Behind the cut, a saw band leaves its rear guide and runs to a wheel. The operator's side of that stretch has to be screened.
- Datum: the band's middle at the guide's side rollers; x toward the cut, y toward the operator, z up.
- The band is 13 mm high, upright at x 0, and begins to twist behind x −10.
- The iron guide head above has a flat underside at z 7, from x −31 to 15.5, y −18 to 18. It can be drilled.
- A side roller, 16 mm in diameter, stands at x 0, y 8.3, z −4 to 6. It is set to the band by turning its eccentric post, whose axis is at x −0.5, 0.5 mm from the roller's.
- The plate below the guide passes at z −38.
- Screen from x −38 to −10, and as near the roller as possible below it, down to z −25.
- Loads: a brush of the hand, chips. 2,000 a year.

A light angle of 1 mm DC01 is enough: laser cut, bent once and powder coated. One leg lies under the guide head and the other hangs beside the band.

The hanging leg stands 18 mm from the band's middle and reaches down to z −27, about 20 mm below the teeth and 11 mm above the plate. It runs from x −40 to −9. There it stops at the roller's height, because the roller bulges to y 16.3 and would pass only 1.7 mm from it; now 5.2 mm stays free beside this leg. Below z −7 the roller is out of the way, so a tab carries the screen on to x −3.

The upper leg starts at y 7, clear of the band even where it twists. It comes nearest to the roller: its end at x −9 lies level with the roller's top, 1 mm from the rim at x −8. The screws' play in their holes can take 0.2 mm of that, and a quarter turn of the roller's eccentric post 0.5 mm, which leaves 0.3 mm. Turned half round, the post would bring the rim to x −9, against the leg; so the roller must be set on the side of its post that faces the cut. Two 3.4 mm holes at x −27 and −17 take M3 screws into the head. Two screws stop the shield from turning into the band.

The part in CadQuery (millimetres):

```python
"""Rear shield."""

import cadquery as cq

HEAD_HALF = 18
HEAD_Z = (7, 23.5)
SHIELD_T = 1
APRON_SCREWS = [(-27, 11), (-17, 11)]
CLEAR = {3: 3.4, 4: 4.5, 5: 5.5, 6: 6.6, 8: 9, 10: 11}

t, y, z, hem = SHIELD_T, HEAD_HALF + SHIELD_T, HEAD_Z[0], -27

shield = (
    cq.Workplane("YZ", origin=(-40, 0, 0))
    .polyline([(7, z), (y, z), (y, hem), (y - t, hem), (y - t, z - t), (7, z - t)])
    .close()
    .extrude(31)
    .edges(cq.selectors.NearestToPointSelector((-24.5, y, z)))
    .fillet(2 * t)
    .edges(cq.selectors.NearestToPointSelector((-24.5, y - t, z - t)))
    .fillet(t)
)

tab = (
    cq.Workplane("XZ", origin=(0, y, 0))
    .polyline([(-9, hem), (-3, hem), (-3, -7), (-9, -7)])
    .close()
    .extrude(t)
    .edges("|Y and >X")
    .fillet(2)
)

screws = (
    cq.Workplane("XY", origin=(0, 0, z))
    .pushPoints(APRON_SCREWS)
    .circle(CLEAR[3] / 2)
    .extrude(-t)
)

result = shield.union(tab).cut(screws)
```
